- Bearing journal for a rocking wheel bogie in a track frame. It stands still while the bogie swings 9 degrees each way.
- Distances are from the track's middle plane, outward positive.
- The inner lug has its face at -50 and a 20 mm bore. The outer lug lies from 50 to 56 and has a 25 mm bore. After welding, their spacing may be off by 1 mm.
- Two plain bushes, bore 25 and 21.5 long, sit in the bogie between the lugs.
- A 20 mm pin runs through everything. Its nuts clamp a side plate, whose inner face is at 70, toward the inner lug.
- Load: 2,880 N on the bogie when it alone carries its track.
- Mud and water, no regular greasing; fitted from outside. 800 a year.

Clamping both lugs together would bend a welded fork or pinch the bogie. A sleeve that passes through the outer lug and stops against the inner one avoids that: the clamp force runs through the sleeve alone, from the side plate to the inner lug.

It is 120 mm long, from -50 to 70. The shank is 24.95 mm, to slide through the outer lug and run in the bushes, with a small lead-in at its tip. The last 12 mm are a 28 mm head, which gives the side plate a wider seat. The head ends 2 mm short of the outer lug, so the lugs' spacing doesn't matter.

The bushes run directly on the shank in mud, so it is stainless steel 304, turned from tube; a coating would wear through. The bore is reamed to 20 mm for the pin. Each bush carries 1,440 N, or 1,440 / (25 x 21.5) = 2.7 MPa, which is light for a plain bush.

The model, in CadQuery:

```python
"""Pivot sleeve. It slides in through the outer lug and is clamped against the inner one, whatever the fork's width; the bogie's bushes run on it.
z = 0 is the head's outer face, 70 from the track's middle plane, and z runs inward."""

import cadquery as cq

WHEEL_BEARING = (20, 47, 20.6)
BOSS_D = 28
PIVOT_HEAD = 12
BUSH = (25, 28, 21.5, 35, 1.5)  # ISO 3547 flanged bush: bore, outside, length, flange, its thickness
BEAM = (100, 40)
PLATE_U = 70


def headed_profile(head, shank, length):
    """A sleeve for an axle, its head on z = 0 and a lead-in on its shank."""
    bore = WHEEL_BEARING[0]
    return [(bore + 1, 0), (BOSS_D - 1, 0), (BOSS_D, 0.5), (BOSS_D, head), (shank, head), (shank, length - 1), (shank - 1, length), (bore + 1, length), (bore, length - 0.5), (bore, 0.5)]


PIVOT_SLEEVE_PROFILE = headed_profile(PIVOT_HEAD, BUSH[0] - 0.05, PLATE_U + BEAM[0] / 2)

result = (
    cq.Workplane("XZ")
    .polyline([(d / 2, z) for d, z in PIVOT_SLEEVE_PROFILE])
    .close()
    .revolve(360, (0, 0, 0), (0, 1, 0))
)
```
